- Carries a servo motor's rotor, brake hub and encoder. x = 0 at the mounting face, tip at +55.
- Output: 19 h6; keyway 6 wide, 3.5 deep, 45 long, open at the tip; M5, 12 deep. A pulley must stop clear of the 3 mm high pilot.
- Oil seal for 20 mm: x = 0 to -7.
- Bearings: 6204 at -10.2 to -24.2, 6202 at -145 to -156.
- Rotor core and two balance rings, bore 25: -31 to -99, pressed on from the rear.
- Brake hub, bore 20: -103.35 to -119.35, with a 6 x 6 x 12 key and a snap ring behind it.
- Encoder hub, bore 10, 8.8 deep: shrunk on behind the rear bearing, held by an M4 end screw.
- Loads: 392 N radial at x = 27.5, 147 N axial, 9.5 N m, 5000 rpm.
- 12,000 a year.

The order of fitting gives the shape: one 27 mm collar between front bearing and rotor, and diameters that only fall from it toward both ends. Every part slides on from its own end and stops on a shoulder or on the part before it.

Behind the collar come 25.05 for the core's press fit, 19.98 for the sliding brake hub, 19, 15.01 for the bearing and 10.025 for the encoder hub's shrink fit.

The collar's rear edge is only broken, by 0.1 mm, because the front balance ring stops there. The shoulder ends at 26.8 mm, and the ring's face starts at 26 mm, outside a 0.5 mm lead-in, so they meet on a width of 0.4 mm. The 0.4 mm chamfer of the other steps would end the shoulder at 26.2 mm and leave a width of 0.1 mm.

C45 is turned, then ground on the fits. Under the seal it still needs hardening, since the lip rubs there at 5 m/s. The load is light: 392 N × 44.7 mm = 17.5 N m at the front bearing's middle, which is 22 MPa in 20 mm.

From 19 to 20 mm the shaft rises on a ramp between x = 4.5 and 3. It leads the seal's lips on, and stops a pulley ahead of the pilot.

The model, in CadQuery:

```python
"""Shaft, built along z: the brief's x, and every station whose name ends in _X, is z here."""

import math
import cadquery as cq

LEAD_IN = 0.5
TAP_DRILL = {3: 2.5, 4: 3.3, 5: 4.2}
DRILL_POINT = 140
FLANGE_T = 10
FRONT_BEARING, REAR_BEARING = (20, 47, 14), (15, 35, 11)  # 6204 and 6202
FRONT_SEAT_X = -8.2
WAVE_GAP = 2
FRONT_BEARING_X = FRONT_SEAT_X - WAVE_GAP - FRONT_BEARING[2]
HOUSING_L = 133
HOUSING_REAR_X = -FLANGE_T - HOUSING_L
STACK_X = -65
SHEET = 0.5
SHEETS = 120
STACK_L = SHEET * SHEETS  # each stack is measured under the press and held to 0.3 either way by its count of sheets
SHAFT_D, SHAFT_TIP_X, SHAFT_SHOULDER_X, SHOULDER_RAMP, SHAFT_CHAMFER = 19, 55, 4.5, 1.5, 0.4
KEY_W, KEYWAY_DEPTH, KEYWAY_L = 6, 3.5, 45
TIP_THREAD, TIP_HOLE = 12, 16  # M5
JOURNAL_PRESS, CORE_PRESS, HUB_SLIP, STUB_PRESS = 0.01, 0.05, 0.02, 0.025
COLLAR_D, CORE_BORE, BRAKE_HUB_BORE, NECK_D, STUB_D = 27, 25, 20, 19, 10
SHAFT_END_X, END_THREAD, END_HOLE = -164, 10, 13  # M4
SNAP_RING, SNAP_GROOVE_W, SNAP_COLLAR = (19.2, 22.7, 1.2), 1.5, 2  # SW 20: groove, outside, thickness
BALANCE_T = 4
COLLAR_X = STACK_X + STACK_L / 2 + BALANCE_T
COLLAR_EDGE = 0.1  # only broken, so that the front balance ring has a face to stop on
REAR_SHOULDER = 2
REAR_BEARING_X = HOUSING_REAR_X - REAR_SHOULDER - REAR_BEARING[2]
BRAKE_L = 18
AIR_GAP = 0.15
ARMATURE_T = 4.8
FRICTION_T = 3
SPACER_L = AIR_GAP + ARMATURE_T + FRICTION_T
HUB_L = 16
HUB_KEY_L = 12
HUB_CLEAR = 0.7
BRAKE_FACE_X = HOUSING_REAR_X + BRAKE_L
PLATE_X = BRAKE_FACE_X + SPACER_L
BRAKE_HUB_X = PLATE_X - FRICTION_T + HUB_CLEAR
SNAP_GROOVE_X = BRAKE_HUB_X - SNAP_GROOVE_W + 0.2


def slope(degrees):
    return math.tan(math.radians(degrees))


def half_section(*points):
    """The section (radius, z) of a round body."""
    return cq.Workplane("XZ").polyline(points).close()


def ring_section(bore, outside, start, end):
    return half_section((bore / 2, start), (outside / 2, start), (outside / 2, end), (bore / 2, end))


def tapped_hole(size, thread, depth):
    """A blind tapped hole, countersunk, that runs from z = 0 down, with the tap drill's point."""
    r = TAP_DRILL[size] / 2
    return half_section(
        (0, 0),
        (size / 2 + slope(30), 0),
        (size / 2, -1),
        (size / 2, -thread),
        (r, -thread),
        (r, -depth),
        (0, -depth - r / slope(DRILL_POINT / 2)),
    ).revolve(360, (0, 0, 0), (0, 1, 0))


def keyway(diameter, x, length):
    """The cutter for a keyway on the shaft's -x side, centred on station x."""
    floor = cq.Plane(origin=(KEYWAY_DEPTH - diameter / 2, 0, x), xDir=(0, 0, 1), normal=(-1, 0, 0))
    return cq.Workplane(floor).slot2D(length, KEY_W).extrude(KEY_W)


def shaft_steps():
    """(diameter, from, to) from the tip to the encoder's end."""
    diameters = [SHAFT_D, FRONT_BEARING[0] + JOURNAL_PRESS, COLLAR_D, CORE_BORE + CORE_PRESS, BRAKE_HUB_BORE - HUB_SLIP, NECK_D, REAR_BEARING[0] + JOURNAL_PRESS, STUB_D + STUB_PRESS]
    ends = [SHAFT_TIP_X, SHAFT_SHOULDER_X, FRONT_BEARING_X, COLLAR_X, BRAKE_HUB_X + HUB_L, SNAP_GROOVE_X - SNAP_COLLAR, REAR_BEARING_X + REAR_BEARING[2], REAR_BEARING_X + LEAD_IN, SHAFT_END_X]
    return list(zip(diameters, ends, ends[1:]))


def shaft_profile():
    """Each step has a lead-in at the end that its part comes from; a low step is all lead-in."""
    steps, c, points = shaft_steps(), SHAFT_CHAMFER, []
    radii = [0, *(diameter / 2 for diameter, _, _ in steps), 0]
    for before, r, after, (_, front, rear) in zip(radii, radii[1:], radii[2:], steps):
        ramp = SHOULDER_RAMP if front == SHAFT_SHOULDER_X else c
        edge = COLLAR_EDGE if rear == COLLAR_X else c
        points += [(r - c, front)] * (r - before > 2 * c) + [(r, front - ramp)] if front >= FRONT_BEARING_X else [(r, front)]
        points += [(r, rear + edge)] + [(r - edge, rear)] * (r - after > 2 * edge) if rear <= COLLAR_X else [(r, rear)]
    return points


# The seat of core and balance rings is knurled and drawn plain, and the output keyway's broken edge is drawn square
shaft = half_section((0, SHAFT_TIP_X), *shaft_profile(), (0, SHAFT_END_X)).revolve(360, (0, 0, 0), (0, 1, 0))
shaft = shaft.cut(keyway(SHAFT_D, SHAFT_TIP_X, 2 * KEYWAY_L))

# snap ring's groove and keyway for the brake hub
snap_groove = ring_section(SNAP_RING[0], COLLAR_D, SNAP_GROOVE_X, SNAP_GROOVE_X + SNAP_GROOVE_W).revolve(360, (0, 0, 0), (0, 1, 0))
shaft = shaft.cut(snap_groove).cut(keyway(BRAKE_HUB_BORE, BRAKE_HUB_X + HUB_L / 2, HUB_KEY_L))

tip_hole = tapped_hole(5, TIP_THREAD, TIP_HOLE).translate((0, 0, SHAFT_TIP_X))
end_hole = tapped_hole(4, END_THREAD, END_HOLE).rotate((0, 0, 0), (1, 0, 0), 180).translate((0, 0, SHAFT_END_X))
shaft = shaft.cut(tip_hole).cut(end_hole)

result = shaft
```
